At the release end of a sheet-rolling machine's top roll, a shaft end must turn in a bearing sleeve and, once the sleeve is drawn back, pass sideways out of the machine's upright. From the roll's end face, which has a socket 30 mm H7 × 48 mm deep, the upright reaches from 8 to 60 mm; its way out is 38 mm wide up to 39 mm and 25 mm wide beyond, and the wider part's floor has to carry the roll home. The sleeve has a 22 mm bore, 45 mm long, starting at 33.5 mm, and slides outward 33 mm until a 30 mm washer on an M6 bolt stops it. The load is 3.4 kN at 51 mm, on a turning shaft; 600 a year.

Bending governs here, since the load sits 51 mm out from the roll. It gives 173 N m at the roll's face, so the pressed-in spigot uses the full 30 mm socket and sees 65 MPa.

Next comes a 37.5 mm shoulder, 32 mm long. It rides on the floor of the 38 mm way with 0.25 mm to spare at the centred position, and ends 1.5 mm short of the sleeve.

Beyond it the shaft drops to 21.94 mm, which runs in the sleeve and clears the 25 mm opening. Stress at that step is 3.4 kN × 19 mm over the section, or 62 MPa. This length is 79.5 mm: the 1.5 mm gap, the 45 mm bearing and the 33 mm stroke.

No torque enters at this end, so plain C45 is enough, turned and ground. The end is tapped M6 for the bolt that keeps the sleeve on.

CAD program (OpenSCAD, mm):

```openscad
// Sleeve journal. Z runs outward from its pressed-in end; the roll's end face is at z = 45.

$fn = 96;

END_GAP = 8; // from roll to frame
TOP_SPIGOT_D = 30;
SPIGOT_L = 45;
SPIGOT_PRESS = 0.05; // s6 spigot in an H7 socket: the fit alone holds the journal
RUN = 0.06;
EDGE = 0.5;
FRAME_T = 52;
SEAT_L = 21;
// it slides out of its seat to free the top roll
SLEEVE_BORE = 22;
SLEEVE_BEARING = 45;
SLEEVE_STROKE = 33;
CATCH_T = 5;
CATCH_PLAY = 0.5;
TIP_GAP = 1.5;
SHOULDER_D = 37.5;
END_M = 6;
END_TAP = 19;
END_DRILL = 22;
NOSE_L = SEAT_L + CATCH_PLAY + CATCH_T;
CENTRE_D = 8; // centre holes, 60 degrees

SHOULDER_Z = SPIGOT_L + END_GAP + FRAME_T - NOSE_L - TIP_GAP;
END_Z = SHOULDER_Z + TIP_GAP + SLEEVE_BEARING + SLEEVE_STROKE;
eps = 0.01;

module shaft() {
    spigot_r = (TOP_SPIGOT_D + SPIGOT_PRESS) / 2;
    sleeve_r = (SLEEVE_BORE - RUN) / 2;

    rotate_extrude()
        polygon([
            [0, 0],
            [spigot_r - EDGE, 0],
            [spigot_r, EDGE],
            [spigot_r, SPIGOT_L],
            [SHOULDER_D / 2, SPIGOT_L],
            [SHOULDER_D / 2, SHOULDER_Z],
            [sleeve_r, SHOULDER_Z],
            [sleeve_r, END_Z - EDGE],
            [sleeve_r - EDGE, END_Z],
            [0, END_Z]
        ]);
}

module end_hole() {
    centre_h = CENTRE_D / 2 / tan(30);

    translate([0, 0, -centre_h])
        cylinder(h = centre_h + eps, r1 = 0, r2 = CENTRE_D / 2 + eps * tan(30));
    translate([0, 0, -END_TAP])
        cylinder(h = END_TAP + eps, d = END_M);
    translate([0, 0, -END_DRILL])
        cylinder(h = END_DRILL + eps, d = END_M - 1);
}

difference() {
    shaft();
    translate([0, 0, END_Z])
        end_hole();
}
```
